Design the link between a welding robot's shoulder and elbow. It stands to one side of both.

Datum: the plane of the two reducers' output faces, with parallel axes 570 mm apart.
- Shoulder output: 130 across, nine M10 threads on a 108 circle, in three groups. Peak torque 1,500 N m.
- Elbow output: 94 across, nine M8 on a 76 circle, likewise. Peak 610 N m.
- Each output also has a dowel hole on its screw circle, between two groups, 10 mm at the shoulder and 8 mm at the elbow; and on its axis a 20 mm grease bore, which the link must seal and give a port.
- The reducers' cases end 6 mm behind the plane; the faces of shoulder and elbow that they sit on lie 42 mm behind it.
- Stop pins with 30 mm sleeves end 2 mm behind the plane. The shoulder's stand at radius 112, at −50° and 218° from forward. The elbow's stand at radius 84, at 23° and 105° from the forearm's line.
- Travel from arm upright and forearm level: arm 75° back, 135° forward; forearm 135° up, 83° down.
- Zero slots 6 mm wide are cut in the faces that the cases sit on: the shoulder's at 114° from forward, the elbow's at −90° from the forearm's line. The link's own slots must meet them with the arm upright and the forearm level.
- Eight cables must pass along the link, protected from spatter, and enter by a 40 mm conduit at each end. Each conduit's holder takes two M5 screws, 62 mm apart across the link, 73 mm from the shoulder's axis and 58 mm from the elbow's.
- 400 a year.

A closed box resists both bending and the twist from a one-sided mounting, and its hollow takes the cables. I cast it in sand in A356 round one core. The waist is 136 mm wide and 86 deep with 13 mm side walls; even the full 1,500 N m gives under 20 MPa there.

Drop-shaped windows in the outer side, 76 and 54 mm in radius round the axes, let a key reach every screw, let the conduits in and hold the core's ends. Under the screw heads the floor is 21 mm thick. With hardened washers and 38 kN a screw, the shoulder joint holds 9 × 38,000 × 0.15 × 0.054 = 2,770 N m by friction.

Both seats, recessed 3 mm to centre the outputs, are cut in one set-up so that the axes stay parallel. Cast dogs rise 18 mm from the inner side. They span 40° at the shoulder and 36° at the elbow, which puts contact 1 to 2° past the travel. Three 7 mm holes drain the hollow. Two empty only the steps beside the thick floors; with the arm upright, they alone would leave water up to 16 mm deep below the rim of the shoulder's window. The third goes through the thick floor on the centre line, 88 mm from the shoulder's axis on the side away from the elbow, and leaves under 1 mm. Water that gathers there while the arm leans runs out when it next stands upright.

The part in build123d (millimetres):

```python
"""Lower arm: x runs from the shoulder's axis (J2) to the elbow's (J3). The reducers' output faces lie at y = -87, and the outer side looks toward -y. A carrier is a reducer's output."""

import math
from collections import namedtuple
from functools import cache
from build123d import *

ARM_LENGTH = 570
LEAD = 0.5  # chamfer on spigots and at the mouths of seats
PITCH = {3: 0.5, 4: 0.7, 5: 0.8, 6: 1, 8: 1.25, 10: 1.5, 12: 1.75, 16: 1.5, 20: 1.5, 24: 1.5, 30: 1.5, 42: 1.5}  # from M16 they are fine threads
CLEARANCE = {3: 3.4, 4: 4.5, 5: 5.5, 6: 6.6, 8: 9, 10: 11, 16: 16.5}
DRILL_POINT = 140
MARK_WIDE = 6  # zero marks: a pair of slots across each axis, which a 6 mm blade enters only at zero
Servo = namedtuple("Servo", "square flange body cap cap_width pilot pilot_high shaft shaft_long key end circle screw")
SERVO_130 = Servo(130, 12, 140, 40, 100, 110, 5, 22, 45, 6, 8, 145, 8)
SERVO_80 = Servo(80, 8, 112, 28, 64, 70, 3, 19, 35, 6, 6, 90, 6)
Cycloid = namedtuple("Cycloid", "outer flange pilot back reach circle count screw carrier carrier_circle carrier_screw motor motor_gap")
CYCLOID_2 = Cycloid(183, 18, 151, 28, 42, 168, 12, 8, 130, 108, 10, SERVO_130, 75)
CYCLOID_3 = Cycloid(133, 16, 112, 20, 42, 123, 12, 5, 94, 76, 8, SERVO_80, 59)
CARRIER_O_RING = (24, 2)  # round each carrier's grease bore, so that its seat stays dry and drives by friction
DOG_WIDE = 24
DOG_FACE = -70
HORN, HORN_FACE = (20, 16), -50  # on each dog; carries the zero mark
J2_STOP_R = 112
J2_DOG_ANGLES = (4, 44)
J3_STOP_R = 84
J3_DOG_ANGLES = (162, 198)
ARM_HUBS, ARM_HALF, ARM_BLENDS = (106, 84), 68, (400, 500)
ARM_SEAT, ARM_INNER, ARM_PARTING, ARM_OUTER, ARM_WALL = -84, -88, -104, -174, 13  # y positions across the arm, and its wall
ARM_FLOOR, ARM_FLOOR_LONG = -108, (98, 72)  # under the screw heads and the conduit holders; from each axis
ARM_DRAIN_AT, ARM_GATE_X = [(-88, 0), (104, 0), (ARM_LENGTH - 80, 14)], 1.5 - ARM_HUBS[0]  # drains, the first at the hollow's lowest point with the arm upright; and the flat where the gate is dressed
ARM_WINDOWS = ((76, 112, 27), (54, 98, 25))  # radius, length from the axis, half width at the end
ARM_PANEL, ARM_DOTS = (137, 440, 44, 5), ((136, 49), (460, 43))
HOLDER_ALONG = (73, 58)
HOLDER_PITCH = 62


def top(z, x=0, y=0):
    return Plane((x, y, z), (1, 0, 0), (0, 0, 1))


def near(y, x=0, z=0):
    return Plane((x, y, z), (1, 0, 0), (0, -1, 0))


def far(y, x=0, z=0):
    return Plane((x, y, z), (1, 0, 0), (0, 1, 0))


def back(x, y=0, z=0):
    return Plane((x, y, z), (0, 1, 0), (-1, 0, 0))


def polar(r, angle, x=0, y=0):
    return x + r * math.cos(math.radians(angle)), y + r * math.sin(math.radians(angle))


def outline(points):
    """A face through (x, y) corners; a third number rounds that corner."""
    marks = []
    for before, here, after in zip([points[-1], *points], points, [*points[1:], points[0]]):
        p, r = Vector(*here[:2]), here[2] if len(here) > 2 else 0
        a, b = (Vector(*before[:2]) - p).normalized(), (Vector(*after[:2]) - p).normalized()
        half = math.radians(a.get_angle(b)) / 2
        cut = r / math.tan(half) if r else 0
        marks.append((p + a * cut, p + (a + b).normalized() * (r / math.sin(half) - r) if r else None, p + b * cut))
    edges = []
    for (start, middle, end), following in zip(marks, [*marks[1:], marks[0]]):
        if middle is not None:
            edges.append(Edge.make_three_point_arc(start, middle, end))
        if (following[0] - end).length > 1e-6:
            edges.append(Edge.make_line(end, following[0]))
    face = Face(Wire(edges))
    return face if face.normal_at().Z > 0 else Face(Wire([e.reversed() for e in edges[::-1]]))


def box(x0, x1, y0, y1, r=0):
    return outline([(x0, y0, r), (x1, y0, r), (x1, y1, r), (x0, y1, r)])


def centred(long, wide, r=0, x=0, y=0):
    return box(x - long / 2, x + long / 2, y - wide / 2, y + wide / 2, r)


def disc(d, x=0, y=0):
    return Face(Wire.make_circle(d / 2, top(0, x, y)))


def pad(face, plane, high, draft=0, mode=Mode.ADD):
    extrude(plane * face, high, dir=plane.z_dir, taper=draft, mode=mode)


def pocket(face, plane, deep):
    extrude(plane * face, deep, dir=-plane.z_dir, mode=Mode.SUBTRACT)


def turned(profile, plane=Plane.XY, mode=Mode.ADD):
    """Revolves (radius, height) corners about the plane's normal."""
    revolve(Plane(plane.origin, plane.x_dir, -plane.y_dir) * outline(profile), Axis(plane.origin, plane.z_dir), mode=mode)


Seat = namedtuple("Seat", "plane d deep lead", defaults=(LEAD,))
Holes = namedtuple("Holes", "plane points d deep size thread recess", defaults=(0, 0, None))
Mark = namedtuple("Mark", "plane long deep wide", defaults=(MARK_WIDE,))  # a slot along the plane's x, which runs out over an edge


def bore(*seats):
    for s in seats:
        r = s.d / 2
        turned([(0, -s.deep), (r, -s.deep), *([(r, -s.lead), (r + s.lead, 0)] if s.lead else [(r, 0)]), (0, 0)], s.plane, Mode.SUBTRACT)


def tapped(plane, points, size, thread, recess=None):
    """Threads from the plane down; the tap drill goes three pitches deeper. recess: (diameter, height) cleared above the plane."""
    return Holes(plane, points, round(size - PITCH[size] + 0.01, 1), thread + 3 * PITCH[size], size, thread, recess)


def passing(plane, points, size, thick, recess=None):
    """Clearance holes for screws whose heads bear on the plane."""
    return Holes(plane, points, CLEARANCE[size], thick + 0.5, size, 0, recess)


def reamed(plane, points, size, deep):
    """H7 holes for dowels, drilled 2 deeper"""
    return Holes(plane, points, round(size - 0.2, 1), deep + 2, size, deep)


def outward(plane, r, angle):
    """The same plane from a point at this radius, with x along the radius."""
    return Plane(plane.location * Rot(0, 0, angle) * Pos(r))


def notch(*marks):
    for m in marks:
        with BuildSketch(mode=Mode.PRIVATE) as slot:
            SlotCenterPoint((m.long / 2, 0), (0, 0), m.wide)
        pocket(slot.face(), m.plane.offset(1), m.deep + 1)


def spots(holes):
    return [holes.plane.location * Pos(x, y) for x, y in holes.points]


def drill(*patterns):
    for h in patterns:
        r, wide = h.d / 2, h.recess[0] / 2 if h.recess else 0
        profile = [(0, -h.deep - r / math.tan(math.radians(DRILL_POINT / 2))), (r, -h.deep)]
        profile += [(r, -h.thread), (h.size / 2, -h.thread), (h.size / 2, 0)] if h.thread else [(r, 0)]
        profile += [(wide, 0), (wide, h.recess[1]), (0, h.recess[1])] if wide else [(0, 0)]
        tool = Solid.revolve(Plane.XZ * outline(profile), 360, Axis.Z)
        add([place * tool for place in spots(h)], mode=Mode.SUBTRACT)


def cycloid_carrier_points(c):
    return [polar(c.carrier_circle / 2, group + step) for group in (60, 180, 300) for step in (-28, 0, 28)]


def carrier_pin(c, plane, deep=0):
    """The dowel's hole, between two groups of screws."""
    return reamed(plane, [(c.carrier_circle / 2, 0)], c.carrier_screw, deep or c.carrier_screw + 1)


def o_ring_seat(seat):
    """In the floor of a carrier's seat; it squeezes the ring by a quarter."""
    d, cord = CARRIER_O_RING
    return Seat(seat.plane.offset(-seat.deep), d + 2 * cord, 0.75 * cord, 0)


def arm_outline(inset):
    """Two hubs, joined by a waist that flares into each."""
    half, ends = ARM_HALF - inset, []
    for x, way, hub, blend in ((0, 1, ARM_HUBS[0], ARM_BLENDS[0]), (ARM_LENGTH, -1, ARM_HUBS[1], ARM_BLENDS[1])):
        axis = Vector(x, 0)
        centre = axis + Vector(way * math.sqrt((hub + blend) ** 2 - (ARM_HALF + blend) ** 2), ARM_HALF + blend)
        touch, waist = axis + (centre - axis).normalized() * (hub - inset), Vector(centre.X, half)
        ends.append((axis - Vector(way * (hub - inset), 0), touch, centre + ((touch + waist) / 2 - centre).normalized() * (blend + inset), waist))
    other = lambda p: Vector(p.X, -p.Y)
    (tip1, touch1, mid1, waist1), (tip2, touch2, mid2, waist2) = ends
    return Face(Wire([Edge.make_three_point_arc(touch1, tip1, other(touch1)), Edge.make_three_point_arc(other(touch1), other(mid1), other(waist1)), Edge.make_line(other(waist1), other(waist2)),
                      Edge.make_three_point_arc(other(waist2), other(mid2), other(touch2)), Edge.make_three_point_arc(other(touch2), tip2, touch2),
                      Edge.make_three_point_arc(touch2, mid2, waist2), Edge.make_line(waist2, waist1), Edge.make_three_point_arc(waist1, mid1, touch1)]))


def arm_window(k):
    """A drop: round the hub, tapering toward the arm's middle. From the hub's axis, x toward the middle."""
    r, long, half = ARM_WINDOWS[k]
    lean = math.degrees(math.asin(r / math.hypot(long, half)) - math.atan2(half, long))
    side = polar(r / math.cos(math.radians((90 + lean) / 2)), 90 - lean + (90 + lean) / 2)
    return outline([(long, -half, 14), (long, half, 14), (*side, r), (side[0], -side[1], r)])


def hub(k, y, side=near):
    """A plane on hub k of the arm, with x toward the arm's middle."""
    return side(y, k * ARM_LENGTH).rotated((0, 180 * k, 0))


ARM_DRIVES = (CYCLOID_2, CYCLOID_3)
ARM_SEATS = [Seat(far(ARM_SEAT, k * ARM_LENGTH), c.carrier, 3) for k, c in enumerate(ARM_DRIVES)]
ARM_SCREWS = [passing(near(ARM_FLOOR, k * ARM_LENGTH), cycloid_carrier_points(c), c.carrier_screw, ARM_SEAT - 3 - ARM_FLOOR) for k, c in enumerate(ARM_DRIVES)]
ARM_HOLDERS = [tapped(hub(k, ARM_INNER, far), [(HOLDER_ALONG[k], way * HOLDER_PITCH / 2) for way in (-1, 1)], 5, ARM_INNER - ARM_FLOOR) for k in (0, 1)]
ARM_DRAINS = Holes(far(DOG_FACE), ARM_DRAIN_AT, 7, DOG_FACE - ARM_FLOOR + 1)  # deep enough for the thick floor
ARM_PINS = [carrier_pin(c, seat.plane.offset(-seat.deep), c.carrier_screw) for c, seat in zip(ARM_DRIVES, ARM_SEATS)]
ARM_GREASE = tapped(near(ARM_FLOOR), [(0, 0), (ARM_LENGTH, 0)], 10, ARM_SEAT - 3 - ARM_FLOOR)  # grease ports of the J2 and J3 reducers
ARM_DOGS = ((0, J2_STOP_R, J2_DOG_ANGLES), (ARM_LENGTH, J3_STOP_R, J3_DOG_ANGLES))
ARM_MARKS = [Mark(outward(far(HORN_FACE, x), r - DOG_WIDE / 2 - 8, -sum(angles) / 2), DOG_WIDE + 6, 4) for x, r, angles in ARM_DOGS]


def arm_dog(x, r, angles):
    """A stop dog on the inner side, as seen from there."""
    return outline([(*polar(r + out * DOG_WIDE / 2, -angles[k], x), DOG_WIDE / 2 - 3) for out, k in ((-1, 0), (1, 0), (1, 1), (-1, 1))])


def arm_horn(x, r, angles):
    """In the dog's middle."""
    return Pos(x) * Rot(0, 0, -sum(angles) / 2) * centred(*HORN, 3, polar(r, (angles[1] - angles[0]) / 2)[0])


@cache
def arm_skin():
    start, end, half, deep = ARM_PANEL
    with BuildPart() as skin:
        pad(arm_outline(0), near(ARM_PARTING), ARM_PARTING - ARM_OUTER, 6)
        fillet(skin.faces().sort_by(Axis.Y)[0].edges(), 14)
        pad(arm_outline(0), far(ARM_PARTING), ARM_INNER - ARM_PARTING, 3)
        fillet(skin.faces().sort_by(Axis.Y)[-1].edges(), 5)
        pad(box(start, end, -half, half, 22), far(ARM_OUTER), deep, 55, Mode.SUBTRACT)
        for x, z in ARM_DOTS:
            for way in (-1, 1):
                pad(disc(22, x, way * z), near(ARM_OUTER + 6), 7.5, 20)
        for k, c in enumerate(ARM_DRIVES):
            pad(disc(c.carrier + 22), far(ARM_INNER - 2, k * ARM_LENGTH), ARM_SEAT - ARM_INNER + 2, 10)
        for dog in ARM_DOGS:
            pad(arm_dog(*dog), far(ARM_INNER - 4), DOG_FACE - ARM_INNER + 4, 2)
            pad(arm_horn(*dog), far(DOG_FACE), HORN_FACE - DOG_FACE, 2)
    return skin.part


@cache
def arm_room():
    """The hollow through which the harness runs, open by both windows."""
    floor, roof = ARM_INNER - ARM_WALL, ARM_OUTER + ARM_WALL + 2
    with BuildPart() as room:
        pad(arm_outline(ARM_WALL), near(floor), floor - roof, 6)
        fillet(room.faces().filter_by(Plane.XZ).edges(), 6)
        for k, (r, long) in enumerate(zip(ARM_HUBS, ARM_FLOOR_LONG)):
            pad(box(-r, long, -r, r), hub(k, floor + 1), floor + 1 - ARM_FLOOR, mode=Mode.SUBTRACT)
            pad(arm_window(k), hub(k, roof + 12), roof + 12 - ARM_OUTER + 4)
    return room.part


with BuildPart() as arm:
    add(arm_skin())
    add(arm_room(), mode=Mode.SUBTRACT)
    pad(centred(80, 80), back(ARM_GATE_X, ARM_PARTING), 5, mode=Mode.SUBTRACT)
    bore(*ARM_SEATS, *map(o_ring_seat, ARM_SEATS))
    drill(*ARM_SCREWS, *ARM_PINS, ARM_GREASE, *ARM_HOLDERS, ARM_DRAINS)
    notch(*ARM_MARKS)

result = arm.part
```
